- Holds two small depth cameras in the nose of an indoor robot, side by side, at fixed angles.
- Datum: the deck's top, midway between two M4 threads that lie 18 mm left and right. The deck ends 5.5 mm ahead of them. Left and right are as seen from in front of the robot.
- Each camera is 26 wide, 9 deep and 10 mm high, weighs 6 g, and has two M3 threads 18 mm apart in its base.
- Right camera: base centre 15 mm right, 29.5 ahead, 22.4 up; looks 20 degrees up.
- Left camera: base centre 15 mm left, 30.3 ahead, 24.3 up; looks 30 degrees down.
- A 3 mm lead leaves the back of each camera and must go down ahead of the deck's edge.
- A laser beam sweeps above: nothing may rise over 36 mm. Up to 23 mm above the deck, the cover's notch leaves 30 mm to each side and 35.5 ahead.
- Below the cameras the cover carries an ultrasonic sensor. Its body, 44 mm wide, begins 18.5 ahead and reaches 15 above the deck; its flange, 69 wide, begins 24 ahead and reaches 17.
- The laser scanner's base stands on the deck, 5.5 mm behind the datum.
- 3,000 a year.

Two angles have to be right without adjustment, and 3,000 a year do not pay for a press tool. One piece of 1.5 mm steel, laser-cut and bent, sets both angles in its bends. The cameras weigh 12 g together, so stiffness is ample.

A 57 mm wide foot lies on the deck with two 4.5 mm holes. From it a low wall rises just ahead of the deck's edge. Above the wall the sheet splits into four prongs, two per camera, each 9 mm wide and bent to its camera's angle. Every prong has a 3.4 mm hole, and the screws enter from below, so no head rises toward the laser beam.

The 9 mm gap between a camera's two prongs lets its lead drop straight down in front of the wall. Powder coat protects the cut edges.

The model, in FreeCAD:

```python
"""Camera bracket. It stands on the deck, and holds each depth camera on two prongs, under the scanner's beam.

The origin lies on the floor under the robot's middle, ahead is -Y, and right, as seen from the front, is +X: the brief's datum is at (0, -202.5, 185).
"""

import math
import FreeCAD as App
import Part
from FreeCAD import Vector


def pair(x, *rest):
    """A place on the right and its mirror on the left."""
    return [(x, *rest), (-x, *rest)]


CLEAR = {3: 3.4, 4: 4.5, 5: 5.5, 6: 6.6, 8: 9}  # ISO 273, medium
DECK_T = 4
DECK_Z = 181
DECK_TOP = DECK_Z + DECK_T
DEPTH_CAMERA = (26, 9, 10)
DEPTH_CAMERA_PITCH = 18
DEPTH_CAMERA_X, LOOK_UP, LOOK_DOWN = 15, 20, 30
DEPTH_CAMERA_SEATS = [
    App.Placement(Vector(DEPTH_CAMERA_X, -232.5, 206), App.Rotation(Vector(1, 0, 0), -LOOK_UP)),  # it sees from 10 degrees down to 50 up
    App.Placement(Vector(-DEPTH_CAMERA_X, -232, 208), App.Rotation(Vector(1, 0, 0), LOOK_DOWN)),  # it sees the floor from 120 ahead of the nose on; a stop from 1.5 m/s takes 900
]
PERCH_T, PERCH_Y, PERCH_FOOT, PERCH_SCREWS, PERCH_PRONG, PERCH_FORK_Z = 1.5, -213, 15.5, pair(18, -202.5), 9, 195


def folded(t, *line):
    """The section, in the YZ plane, of a sheet with a bend of radius t; the metal lies left of the line."""
    start, knee, end = [Vector(0, y, z) for y, z in line]
    a, b = (knee - start).normalize(), (end - knee).normalize()
    left_a, left_b = Vector(0, -a.z, a.y) * t, Vector(0, -b.z, b.y) * t
    other = knee + (left_a + left_b) * (1 / (1 + a.dot(b)))
    half = a.getAngle(b) / 2

    def bend(p, r):
        """The start, middle and end of the arc that rounds the corner p."""
        reach = r * math.tan(half)
        return [p - a * reach, p + (b - a).normalize() * (r / math.cos(half) - r), p + b * reach]

    r_knee, r_other = (2 * t, t) if a.cross(b).x > 0 else (t, 2 * t)
    near, far = bend(knee, r_knee), bend(other, r_other)[::-1]
    section = [
        Part.LineSegment(start, near[0]),
        Part.Arc(*near),
        Part.LineSegment(near[2], end),
        Part.LineSegment(end, end + left_b),
        Part.LineSegment(end + left_b, far[0]),
        Part.Arc(*far),
        Part.LineSegment(far[2], start + left_a),
        Part.LineSegment(start + left_a, start),
    ]
    return Part.Face(Part.Wire([s.toShape() for s in section]))


def strip(section, x, width):
    """A section extruded to a width, with its middle at x."""
    return section.translated(Vector(x - width / 2, 0, 0)).extrude(Vector(width, 0, 0))


foot = folded(PERCH_T, (PERCH_Y, PERCH_FORK_Z), (PERCH_Y, DECK_TOP), (PERCH_Y + PERCH_FOOT, DECK_TOP))
bracket = strip(foot, 0, 2 * DEPTH_CAMERA_X + DEPTH_CAMERA_PITCH + PERCH_PRONG)

prongs, holes = [], []
for seat in DEPTH_CAMERA_SEATS:
    tip = seat.multVec(Vector(0, -DEPTH_CAMERA[1] / 2, 0))
    screws = [seat.multVec(Vector(*p)) for p in pair(DEPTH_CAMERA_PITCH / 2, 0, 0)]
    y_dir = seat.Rotation.multVec(Vector(0, 1, 0))
    normal = seat.Rotation.multVec(Vector(0, 0, 1))
    knee = tip + y_dir * ((PERCH_Y - tip.y) / y_dir.y)
    prong = folded(PERCH_T, (tip.y, tip.z), (PERCH_Y, knee.z), (PERCH_Y, PERCH_FORK_Z))
    for p in screws:
        prongs.append(strip(prong, p.x, PERCH_PRONG))
        holes.append(Part.makeCylinder(CLEAR[3] / 2, 4 * PERCH_T, p - normal * (2 * PERCH_T), normal))
for x, y in PERCH_SCREWS:
    holes.append(Part.makeCylinder(CLEAR[4] / 2, 4 * PERCH_T, Vector(x, y, DECK_TOP - PERCH_T)))

bracket = bracket.multiFuse(prongs).removeSplitter()
for hole in holes:
    bracket = bracket.cut(hole)

result = bracket
Part.show(result)
```
